Two lugs on the outside of a furnace's round casing lift the whole furnace, 4.7 t, straight up. Behind each lug, inside the casing, a stiffener must keep the wall from bending. Heights are from the shop floor.
- Casing wall: 6.35 mm thick, 1987.3 mm bore.
- Lug: 19 mm thick, from 1519 to 1631 mm, in the same upright plane. Its eye is 34 mm outside the wall.
- Above is a ring ledge, 12.7 mm thick, underside at 1614.6 mm. It has a notch 9.83 mm wide and 30 mm deep from the wall. It goes in after the lining, so only its top can be reached, and a flat deck then lies on it.
- Room: a groove in the lining, 24 mm wide, reaching 55 mm in from the wall and down to 1393 mm.
- Make 50 a year.

Each lug lifts 4700 × 9.81 / 2 = 23.1 kN. The eye is 34 + 6.35 = 40.4 mm from the stiffener, so the moment is 0.93 kN m. The wall alone would bend under it. An upright rib passes it on as a pair of forces, at the ledge and lower down the wall.

The rib is laser-cut plate, 9.53 mm thick and 53.65 mm deep, from 1400 mm up to the ledge. If it took the whole moment alone, the stress would be 930,000 / (9.53 × 53.65² / 6) = 203 MPa. S235 would have little left for a jerk of the crane, so I use S355.

A tab 30 mm wide rises 6.35 mm into the ledge's notch. The rest is filled with weld from above, so the deck still lies flat. The foot is bevelled at 45° over 35 mm, so that its stiffness runs out gradually. It is painted.

CAD program (build123d, mm):

```python
"""Lug rib. Backs a lifting lug inside the shell, and leads its moment into the ledge.

Drawn lying flat: y points up, from the foot at 1400 mm above the shop floor, and x = 0 is the inner face of the shell's wall.
"""

from build123d import *

T6 = 6.35
T10 = 9.53
T13 = 12.7
BASE_H = 100
SHELL_D, SHELL_H = 2000, 1540
SHELL_BORE = SHELL_D - 2 * T6
DECK_Z = BASE_H + SHELL_H
LEDGE_BORE = 1880
LUG_RIB_Z = 1400
LUG_RIB_TAB = 30
LUG_RIB_SNIPE = 35
Z = Vector(0, 0, 1)


def plate(outline, thickness, *holes):
    """A flat piece on z = 0; holes are (diameter, places)."""
    with BuildPart() as part:
        with BuildSketch():
            Polygon(*outline, align=None)
            for d, places in holes:
                with Locations(*places):
                    Circle(d / 2, mode=Mode.SUBTRACT)
        extrude(amount=thickness, dir=Z)
    return part.part


width, ledge = (SHELL_BORE - LEDGE_BORE) / 2, DECK_Z - 2 * T13 - LUG_RIB_Z

result = plate([(0, 0), (0, ledge + T13 / 2), (-LUG_RIB_TAB, ledge + T13 / 2), (-LUG_RIB_TAB, ledge), (-width, ledge), (-width, LUG_RIB_SNIPE), (LUG_RIB_SNIPE - width, 0)], T10)
```
